On a 16 mm rolled ball screw the ball groove runs out through the step down to the 12 mm bearing journal. Only the part of the step inside the groove's root, 13.2 mm, is unbroken, and that is too narrow to seat a bearing. A ring is wanted that fills the 4 mm between that step and the bearing's inner ring, which is about 17 mm across, and passes on thrust of up to 4.3 kN and the clamping force of a locknut. It turns with the screw at 3,000 rpm inside a fixed bore of 17.6 mm, which it should help to close against dirt, and 1,000 are needed a year.

The ring's faces decide whether the bearing sits square on the screw, so after turning and boring it from C45 bar I have both faces ground parallel. Then it is blackened.

An outside diameter of 17 covers the inner ring but stays off the outer one. In the fixed bore it leaves 0.3 all round, a narrow gap that works as a seal without friction. The bore is 12.1, so the ring slides over the 12 mm journal by hand and its faces, not its bore, align it. A 0.3 chamfer at each end of the bore keeps the ring off the corner of the step, whichever way round it goes on. With a chamfer on the thread's side only, the ring could go on the wrong way round unnoticed and sit askew on that corner. A plain edge on the bearing side would let its face reach right down to the bore, but that gains nothing, as the bearing's own corner is rounded there.

CAD program (CadQuery, mm):

```python
"""Collar. Widens the screw's shoulder for the bearing's inner ring, and runs in the fixed bore as a gap seal. Both ends are alike, so it fits either way round."""

import cadquery as cq

EDGE = 0.3
COLLAR_D, COLLAR_BORE, COLLAR_T = 17, 12.1, 4


result = (
    cq.Workplane("XY")
    .circle(COLLAR_D / 2)
    .circle(COLLAR_BORE / 2)
    .extrude(COLLAR_T)
    .edges("%CIRCLE")
    .chamfer(EDGE)  # outside and bore, at both ends
)
```
